The first axis of a robot arm is driven through a spur gear on the hollow input of its reducer. Design that gear. Datum: the input's flange face, z = 0, with z toward the gear.

- The input offers a 99.96 mm pilot, 22 mm long, and a flange of 130 mm, 12 mm thick, with eight M6 threads on a 116 mm circle.
- The pinion has 39 teeth of module 2 at 20°, stands 151 mm from the axis, and spans z = −2 to 24.
- The chamber is 248 mm across; its ceiling is at z = 28.
- Peak torque is 165 N m, either way; speed reaches 1050 rpm.
- It runs in grease. Play shows at the tool, so the teeth must run true to the pilot.
- Quantity: 300 a year.

Centre distance and module leave no choice of teeth: 2 × 151/2 − 39 = 112. The outside is 228 mm, 10 mm clear of the chamber all round. The face is 22 mm wide and lies within the pinion's 26, so a small error in height costs no contact.

At peak the tooth force is 165/0.112 = 1.5 kN. With a form factor of 2.2 that makes 1500/(22 × 2) × 2.2 = 75 MPa at the root. That is low for 42CrMo4, and the teeth are induction hardened against wear. The blank is turned from hollow bar and hobbed. The 100 mm bore is ground last, so that hardening can't leave it out of true.

Screw heads on the full 22 mm would touch the ceiling at 28. I sink a well of 134 mm to leave a 15 mm web, and the 6 mm heads stay 1 mm below the rim.

The part in FreeCAD (millimetres):

```python
"""Centre gear."""

import math
import FreeCAD as App
import Part
from FreeCAD import Vector

MODULE = 2
GEAR_TEETH = 112
BACKLASH = 0.1
GEAR_T, GEAR_BORE = 22, 100
GEAR_WELL = 134
BOLT_PCD, BOLT_COUNT, BOLT_CLEARANCE, BOLT_GRIP = 116, 8, 6.6, 15


def polar(radius, angle):
    return Vector(radius * math.cos(math.radians(angle)), radius * math.sin(math.radians(angle)), 0)


def circle(pcd, count, start=0):
    return [polar(pcd / 2, start + 360 * k / count) for k in range(count)]


def turned(profile):
    """A profile of (radius, z), revolved about the z axis."""
    points = [Vector(r, 0, z) for r, z in profile]
    face = Part.Face(Part.makePolygon(points + points[:1]))
    return face.revolve(Vector(0, 0, 0), Vector(0, 0, 1), 360)


def flank(teeth, radius):
    """Half the angle of an involute tooth at that radius."""
    pitch_r, pressure = MODULE * teeth / 2, math.radians(20)
    at = math.acos(min(1, pitch_r * math.cos(pressure) / radius))
    return math.degrees((math.pi * MODULE - 2 * BACKLASH) / 4 / pitch_r + math.tan(pressure) - pressure - math.tan(at) + at)


def gear_face(teeth):
    radii = [MODULE * (teeth / 2 + k) for k in (-1.25, 0, 1)]
    edges, step = [], 360 / teeth
    for k in range(teeth):
        rising = [polar(r, k * step - flank(teeth, r)) for r in radii]
        falling = [polar(r, k * step + flank(teeth, r)) for r in reversed(radii)]
        following = polar(radii[0], (k + 1) * step - flank(teeth, radii[0]))
        edges += [
            Part.Arc(*rising).toShape(),
            Part.LineSegment(rising[-1], falling[0]).toShape(),
            Part.Arc(*falling).toShape(),
            Part.LineSegment(falling[-1], following).toShape(),
        ]
    return Part.Face(Part.Wire(edges))


def gear_hollow():
    """The bore and the well above it, with their chamfers."""
    bore, well = GEAR_BORE / 2, GEAR_WELL / 2
    return turned([
        (0, 0), (bore + 1, 0), (bore, 1),
        (bore, BOLT_GRIP - 0.5), (bore + 0.5, BOLT_GRIP),
        (well, BOLT_GRIP), (well, GEAR_T - 0.5), (well + 0.5, GEAR_T),
        (0, GEAR_T),
    ])


gear = gear_face(GEAR_TEETH).extrude(Vector(0, 0, GEAR_T))
gear = gear.cut(gear_hollow())
holes = [Part.makeCylinder(BOLT_CLEARANCE / 2, GEAR_T, spot) for spot in circle(BOLT_PCD, BOLT_COUNT)]
result = gear.cut(Part.makeCompound(holes))
Part.show(result)
```
